- Closes the outer face of a track frame on a hull crawler, over the magnet's pole, and takes scrapes from the hull and dock.
- Datum: x from midway between the two frame screws, y above the steel, heights from the frame's outer face, in mm.
- Frame screws: M4 countersunk, heads 8.4 across, at (±44.5, 51). They clamp this part and the frame to the hull, and nothing may stand proud.
- Pole behind it: 0.2 below the frame's face, but 2 proud below y 21.7.
- Slide shoes, also 2 proud: the rear one fills the space below y 22 behind x −51.3; the front one's edge runs from (51.3, 18.5) to (64, 34).
- A tongue of the frame stands 2 proud behind x −57.
- The chain passes above y 80.
- Salt water; 40 a year, for left and right tracks.

A flat cover with two holes is a laser job: 3 mm 6061, then the countersinks drilled, then black anodising.

The thickness follows from the screws. An M4 countersink with a 9.4 mm rim is 2.45 mm deep in a 4.5 mm hole, so 3 mm sinks the head fully and leaves a small land below.

The plate is 112 mm long and spans y 22 to 69. Its lower edge lies 0.3 mm above the step where the pole stands proud. The upper corners follow the frame's, with a radius of 5 mm. The lower ones need 8 mm, because of the shoes. A square front corner would run into the front shoe's sloping edge, while the round one clears it by 1.8 mm. The rear corner decides the size: at 5 mm it would miss the top corner of the other shoe, at (−51.3, 22), by only 0.01 mm. A plate cut or fitted 0.1 mm low would then land on that shoe, which stands 2 mm proud, and wouldn't lie flat on the frame. The radius of 8 mm clears the rear shoe by 0.65 mm.

Because the outline is symmetrical about its middle, the same plate fits both tracks with its countersinks outward.

The part in OpenSCAD (millimetres):

```openscad
// Side plate. Covers the frame and the outer pole's upper half. It lies about x = 0.

$fn = 96;

CLEAR = 4.5;  // M4
SINK = 9.4;  // rim diameter of the countersink for an M4 countersunk screw, ISO 15065
MID_X = 2;
FRAME_L = 112;
FRAME_Z = 22;
FRAME_TOP = 69;
FRAME_R = 5;
FRAME_SCREWS = [for (i = [-1, 1]) [MID_X + 44.5 * i, 51]];
PLATE_T = 3;
PLATE_FOOT_R = 8;  // lower corners, to clear the slide shoes

eps = 0.01;

// A countersunk hole down from z = 0.
module sunk(depth) {
    lead = (SINK - CLEAR) / 2;
    rotate_extrude()
        polygon([
            [0, -depth - eps],
            [CLEAR / 2, -depth - eps],
            [CLEAR / 2, -lead],
            [SINK / 2 + eps, eps],
            [0, eps]
        ]);
}

module outline() {
    hull()
        for (side = [-1, 1]) {
            translate([side * (FRAME_L / 2 - FRAME_R), FRAME_TOP - FRAME_R])
                circle(FRAME_R);
            translate([side * (FRAME_L / 2 - PLATE_FOOT_R), FRAME_Z + PLATE_FOOT_R])
                circle(PLATE_FOOT_R);
        }
}

difference() {
    linear_extrude(PLATE_T)
        outline();
    for (p = FRAME_SCREWS)
        translate([p[0] - MID_X, p[1], PLATE_T])
            sunk(PLATE_T);
}
```
